This piece hangs a spray boom between the front and rear legs on one side of a multirotor.

The legs' clamps offer flat faces, each 34 long and 12 high and centred on its two bolts, that lean 12 degrees inward towards the top. The boom's clamp offers a level top face, 12 wide and 34 long. Take as datum the line where these two planes meet, at mid-length. On the leaning faces the bolts are 18 up from that line, at ±118 and ±142 along it. On the level face they are 15.4 inboard, at ±12. All are M4. Your piece lies inside the leaning faces and on top of the level one.

When the craft lands hard the legs spread, and the boom holds them: about 220 N across the piece at its middle. Boom and pump add some 20 N downward. Chemicals drip on it. Number a year: 400.

Two planes and one line between them ask for a bent angle. I cut 2 mm 5052-H32 by laser and bend it through 102 degrees, so that one flange lies flat on the leaning clamps and the other stays level on the boom's clamp, with no wedges.

The length of 294 covers the clamps at both ends. The leaning flange is 26 wide. The level one is 22, which leaves over 4 mm outside its bolt holes and keeps them clear of the bend.

The spreading legs load it sideways: 110 N at each end over 118 mm is 13 N m. The level flange stands edge-on to that. Even alone, and less its bolt holes, it would see about 100 MPa, half of what the alloy yields at. The corners are rounded, since hands reach in here, and the finish is a cream coat.

CAD program (OpenSCAD, mm):

```openscad
// Boom rail.

$fn = 96;

M4_CLEAR = 4.5;
TRACK = 504;
SKID_Z = 18;
LEG_SPLAY = 12;
HOOP_Y = 130;
HALF_L = 34;
HALF_SPLIT = 0.5;
HALF_BOLT = 12;
LOW_HALF_H = 10;
RAIL_L = 2 * HOOP_Y + HALF_L;
RAIL_WEB = 26;
RAIL_BOLT = 18;
RAIL_SHELF = 22;
RAIL_OFF = HALF_SPLIT + LOW_HALF_H;  // from a leg's axis to the rail that is clamped on it
BOOM_RAIL_T = 2;
BOOM_Z = 148;
BOOM_CLAMP_X = 196;
BOTH = [-1, 1];
CORNER_R = 5;
eps = 0.01;

// Distance of a leg's centre line from the middle, at height z.
function leg_x(z) = TRACK / 2 - (z - SKID_Z) * tan(LEG_SPLAY);

// The same for the inner face of its clamps, where a rail lies.
function rail_x(z) = leg_x(z) - RAIL_OFF / cos(LEG_SPLAY);

BOOM_RAIL_Z = BOOM_Z + HALF_SPLIT + LOW_HALF_H;
RAIL_BEND = 90 + LEG_SPLAY;
CLAMP_HOLES = [for (side = BOTH, s = BOTH) side * HOOP_Y + s * HALF_BOLT];

// From the corner to the end of the bend, whose inner radius is one thickness.
function rail_setback(thickness) = 2 * thickness * tan(RAIL_BEND / 2);

// Points of the bend at radius r, from the shelf to the web.
function bend_arc(thickness, r, steps = 34) = [
    for (i = [0:steps])
        let (a = -90 - RAIL_BEND * i / steps)
        [rail_setback(thickness) + r * cos(a), 2 * thickness + r * sin(a)]
];

// Section of the bent angle; the origin is where the outer faces of shelf and web would meet.
module rail_section(thickness) {
    a = 180 - RAIL_BEND;
    web_end = RAIL_WEB * [cos(a), sin(a)];
    inner = bend_arc(thickness, thickness);
    polygon(concat(
        [[RAIL_SHELF, 0]],
        bend_arc(thickness, 2 * thickness),
        [web_end, web_end + thickness * [sin(a), -cos(a)]],
        [for (i = [len(inner) - 1:-1:0]) inner[i]],
        [[RAIL_SHELF, thickness]]
    ));
}

// Bolt holes and rounded free corners of a flange.
module flange_cuts(width, holes, hole_y) {
    for (x = holes)
        translate([x, hole_y])
            circle(d = M4_CLEAR);
    for (side = [0, 1])
        mirror([side, 0])
            translate([RAIL_L / 2 - CORNER_R, width - CORNER_R])
                difference() {
                    square(CORNER_R + 1);
                    circle(r = CORNER_R);
                }
}

// A bent angle along X.
module boom_rail(thickness) {
    difference() {
        rotate([90, 0, 90])
            linear_extrude(RAIL_L, center = true)
                rail_section(thickness);

        // shelf
        translate([0, 0, -eps])
            linear_extrude(thickness + 2 * eps)
                flange_cuts(RAIL_SHELF, HALF_BOLT * BOTH, rail_x(BOOM_RAIL_Z) - BOOM_CLAMP_X);

        // the flange that lies on the legs' clamps
        rotate([180 - RAIL_BEND, 0, 0])
            translate([0, 0, -thickness - eps])
                linear_extrude(thickness + 2 * eps)
                    flange_cuts(RAIL_WEB, CLAMP_HOLES, RAIL_BOLT);
    }
}

boom_rail(BOOM_RAIL_T);
```
